Two of these plates, one on each side of an arm, form a drone's landing leg. With radius from the craft's centre and z from the arm's underside, two 3 mm body plates offer tabs 7 mm wide at radius 69.5, standing out 2.5 mm, with undersides at z −3 and z 8; each sheet's thickness may stray by 0.2 mm. The soft foot between the pair hangs on M3 spacers at (85, −28.5) and (86, −50.5), a hard landing puts 350 N on the leg at about radius 91.5, the arm's nut reaches out to radius 61.3 and the lower propeller in to 98.4, and 2,400 plates are needed a year.

The landing force acts outboard of the tabs, so the plate works as a bracket bent in its own plane, where flat sheet is strong. At the 12 mm neck under the body, 175 N × 19.5 mm / 60 mm³ gives 57 MPa. The peak around the slots and windows, an estimated 160 MPa, is still to be tested. That calls for carbon in flight; the listed phenolic laminate is for trial fits. Routed 2.5 mm sheet matches the tabs' projection.

Two slots hook over the tabs. The lower is 3.4 mm high and locates the leg. The upper is 4.2 mm high, because the stray of three stacked sheets adds up there. Round reliefs in the slots' long sides leave the ends flat for the tabs.

Besides the foot's two holes there are two for spacers, one above and one below the body plates. They draw the pair together.

The part in build123d (millimetres):

```python
"""Leg plate, lying flat: x is the radius from the craft's centre, y the height z from the arm's underside."""

from math import dist
from build123d import *

ARM_T, PLATE_T, THIN_T = 8, 3, 2.5
SHEET_PLAY = 0.4  # twice what a sheet's thickness strays
CORNER_R, WINDOW_R = 2, 1.1  # routed corners: outlines, windows
M3_CLEAR = 3.2
BOTTOM_Z = -PLATE_T
MIDDLE_Z = ARM_T
TAB_R, TAB_W, TAB_PLAY = 69.5, 7, 0.2
LEG_OUTLINE = [(62.5, 11.5), (65, 15), (73.5, 15), (76.5, 18.5), (83.3, 18.5, 4), (83.3, 10), (78, 3), (78, -15), (89.5, -25.5, 4), (91, -55.5, 4), (81.3, -55.5, 4),
               (76, -29), (66, -20.5), (66, -14.5), (62.5, -11)]
LEG_BARS = [(79, 14.2), (67, -8.5)]
LEG_SLOTS = [(BOTTOM_Z, SHEET_PLAY), (MIDDLE_Z, 3 * SHEET_PLAY)]  # level and play: the lower slot locates the leg, the upper allows for three sheets
FOOT_BARS = [(85, -28.5), (86, -50.5)]
LEG_WINDOWS = [[(70, -17), (75.3, -17), (75.3, -24), (70, -19.5)], [(77.5, -19), (83, -23.5), (80, -27), (77.5, -24.5)],
               [(78.8, -30), (84.5, -34), (80, -36.3)], [(81, -39), (85, -36.3), (88, -37.5), (88.2, -43.5), (85, -46), (82, -44.5)]]


def profile(corners, radius=0, plane=Plane.XY):
    """A face through the corners, each rounded by its own radius or the common one."""
    radii = {corner[:2]: corner[2] if len(corner) > 2 else radius for corner in corners}
    with BuildSketch(plane) as sketch:
        Polygon(*radii, align=None)
        for r in sorted(set(radii.values()) - {0}):
            fillet([v for v in sketch.vertices() if any(radii[spot] == r and dist(spot, (v.X, v.Y)) < 1e-4 for spot in radii)], r)
    return sketch.sketch


slot_w = TAB_W + TAB_PLAY
with BuildPart() as plate:
    with BuildSketch():
        add(profile(LEG_OUTLINE, CORNER_R))
        add([profile(window, WINDOW_R) for window in LEG_WINDOWS], mode=Mode.SUBTRACT)
        for z, play in LEG_SLOTS:
            with Locations((TAB_R, z + PLATE_T / 2)):
                Rectangle(slot_w, PLATE_T + play, mode=Mode.SUBTRACT)
                with GridLocations(slot_w - 2 * WINDOW_R, PLATE_T + play, 2, 2):  # corner reliefs in the long sides leave the ends flat for the tabs
                    Circle(WINDOW_R, mode=Mode.SUBTRACT)
    extrude(amount=THIN_T)
    with Locations(*LEG_BARS, *FOOT_BARS):
        Hole(M3_CLEAR / 2)

result = plate.part
```
